Sixteen spring contacts of a two-port jack have to stand in the right places while they pass over a solder wave at about 260 °C. I need the small holder that does it. The jack's body is pressed down over it afterwards and must sit on it without rattling.

Datum is the board's top and the jack's middle and front. The body's seat spans x = ±13.5, y = 9 to 14, and is 1.2 high. Ports are centred at x = ±7.94, with eight contacts each at 1.02 pitch: odd ones at y = 10.2, even ones at y = 12.74.

Each contact comes in from above. Its tail is 0.45 wide and 0.4 thick, with a barb 0.6 wide at z = 0.7 and a shoulder that rests at z = 1.2. We use 600,000 holders a year.

The solder wave decides the material: PBT with 30% glass, in a flame-retardant grade. A flat plate 1.2 mm thick fills the seat's height and comes out of a simple straight-pull mould.

Each contact gets a hole of 0.5 x 0.37 mm. The 0.6 mm barb bites 0.1 mm into its width, and the strip is nipped by 0.03 mm across its thickness. At the top, a funnel 0.3 mm deep opens the narrow direction to 0.7 mm to catch the tail. The two rows leave 1.54 mm of plastic between holes in a row; a single row would leave 0.52 mm.

The plate's edges stay 0.1 mm clear of the seat all round. Only eight small round ribs touch, each overlapping the wall by 0.05 mm. They crush as the body comes down, which takes up the play without a tight fit along the whole edge.

The part in FreeCAD (millimetres):

```python
"""Contact carrier."""

import FreeCAD as App
import Part
from FreeCAD import Vector

PORT_PITCH = 15.88
PORTS = [-PORT_PITCH / 2, PORT_PITCH / 2]
PIN_PITCH = 1.02
PIN_XS = [(3.5 - i) * PIN_PITCH for i in range(8)]  # pins 1 to 8
ROOT_R = 0.3
CARRIER_W, CARRIER_Y0, CARRIER_Y1, CARRIER_T = 27, 9, 14, 1.2  # the carrier's seat
CARRIER_GAP, RIB_R, RIB_XS = 0.1, 0.5, (-12.7, 0, 12.7)  # crush ribs
HOLE_LEAD = 0.3  # funnels of the carrier's holes
PRESS, NIP = 0.1, 0.03  # how tight ribs and barbs are, and a strip's two faces
CONTACT_T = 0.4
BARB_W = 0.6
ROW_YS = (10.2, 12.74)  # tails of the odd and the even pins


def tails(ports):
    """Where the contacts' tails stand, in two staggered rows."""
    return [(p + x, ROW_YS[i % 2]) for p in ports for i, x in enumerate(PIN_XS)]


half, gap, inset = CARRIER_W / 2, CARRIER_GAP, RIB_R - PRESS / 2
mid_y = (CARRIER_Y0 + CARRIER_Y1) / 2

ribs = [
    Part.makeCylinder(RIB_R, CARRIER_T, Vector(x, y, 0))
    for x in RIB_XS
    for y in (CARRIER_Y0 + inset, CARRIER_Y1 - inset)
]
end_rib = Part.makeCylinder(RIB_R, CARRIER_T, Vector(inset - half, mid_y, 0))
ribs += [end_rib, end_rib.mirror(Vector(0, 0, 0), Vector(1, 0, 0))]

hole_v, mouth_v = (CONTACT_T - NIP) / 2, (CONTACT_T + HOLE_LEAD) / 2
hole_w = BARB_W - PRESS
profile = [
    (-hole_v, 0),
    (hole_v, 0),
    (hole_v, CARRIER_T - HOLE_LEAD),
    (mouth_v, CARRIER_T),
    (-mouth_v, CARRIER_T),
    (-hole_v, CARRIER_T - HOLE_LEAD),
]
points = [Vector(-hole_w / 2, y, z) for y, z in profile]
hole = Part.Face(Part.makePolygon(points + points[:1])).extrude(Vector(hole_w, 0, 0))
holes = [hole.translated(Vector(x, y, 0)) for x, y in tails(PORTS)]

plate = Part.makeBox(
    CARRIER_W - 2 * gap,
    CARRIER_Y1 - CARRIER_Y0 - 2 * gap,
    CARRIER_T,
    Vector(gap - half, CARRIER_Y0 + gap, 0),
)
corners = [e for e in plate.Edges if abs(e.tangentAt(e.FirstParameter).z) > 0.9]
plate = plate.makeFillet(ROOT_R, corners)

result = plate.multiFuse(ribs).removeSplitter().cut(Part.makeCompound(holes))
Part.show(result)
```
